This board closes the top of a jewelry box's lid and takes the whole pull of the carrying handle: 200 N upward when the box is snatched up. Measure from its centre. It lies in a frame with a recess of 296 x 176 mm and is glued down on ledges that leave 166 mm clear from front to rear. The handle's four 6 mm posts pass through at 86.5 mm to each side and 13 mm to front and rear, and are screwed to steel plates beneath; the handle also draws each pair inward with 214 N. A leather flap is riveted on top with 3 mm rivets, 72.5 mm to the front, at 0 and 16 mm to each side. Two stay ribbons are riveted below at 126.5 mm to each side, under 3.5 mm of packing, lining and ribbon. Those rivets have 8 mm heads and a 7 mm grip, and a flat panel is glued over them. Allow for 20,000 a year, routed from one face.

Bending decides the thickness. Half of the 200 N goes to the front and half to the rear, and each acts 70 mm from the nearest posts, so the moment is 7 N·m. If only half the width works, less the post holes, a 6 mm board sees about 9 MPa. At 4 mm it would be about 19, too near the strength of MDF. So I take 6 mm MDF, sawn to 296 x 176.

The post holes are 6.2 mm, which gives 0.1 mm all round: the handle drops in, and the wood still backs the posts against its inward pull. Rivet holes are 3.2 mm.

The ribbons' rivets would hold the top panel off, so their heads sit in 9 mm counterbores. A depth of 2.5 leaves 3.5 mm of board, and with the 3.5 mm below that makes the 7 mm grip. The counterbores are in the upper face, the only one that is routed.

The model, in FreeCAD:

```python
"""Lid board."""

import FreeCAD as App
import Part
from FreeCAD import Vector

SKIN = 0.5
BOARD = 6
PANEL = 4
FIT, LIP = 0.2, 4  # play of a post in its hole, and the frame's wall outside the recess
WIDTH = 305
DEPTH = 185
FRONT = -DEPTH / 2
TOWER = 102  # from the box's middle to the inner face of the wall beside its drawers
WALL = TOWER + PANEL
SIDE = WIDTH / 2 - PANEL - 2 * SKIN  # from the box's middle to where its side doors shut
LEDGE_X = (WALL + SIDE - SKIN) / 2
RIBBON_RIVETS = [(LEDGE_X, 0), (-LEDGE_X, 0)]
ANCHOR_X, POST_D = 86.5, 6
ANCHOR_SPAN = 26
ANCHOR_HOLES = [(x, y) for x in (-ANCHOR_X, ANCHOR_X) for y in (-ANCHOR_SPAN / 2, ANCHOR_SPAN / 2)]
TAIL_RIVETS = [(x, FRONT + 20) for x in (-16, 0, 16)]
RIVET_HOLE = 3.2
RIBBON_SEAT = (RIVET_HOLE, 9, 2.5)
RIM = (WIDTH - 2 * SKIN, DEPTH - 2 * SKIN)

length, width = RIM[0] - 2 * LIP, RIM[1] - 2 * LIP
board = Part.makeBox(length, width, BOARD, Vector(-length / 2, -width / 2, 0))

for x, y in ANCHOR_HOLES:
    board = board.cut(Part.makeCylinder((POST_D + FIT) / 2, BOARD, Vector(x, y, 0)))

for x, y in TAIL_RIVETS:
    board = board.cut(Part.makeCylinder(RIVET_HOLE / 2, BOARD, Vector(x, y, 0)))

hole_d, seat_d, seat_depth = RIBBON_SEAT
for x, y in RIBBON_RIVETS:
    board = board.cut(Part.makeCylinder(hole_d / 2, BOARD, Vector(x, y, 0)))
    board = board.cut(Part.makeCylinder(seat_d / 2, seat_depth, Vector(x, y, BOARD - seat_depth)))

result = board
Part.show(result)
```
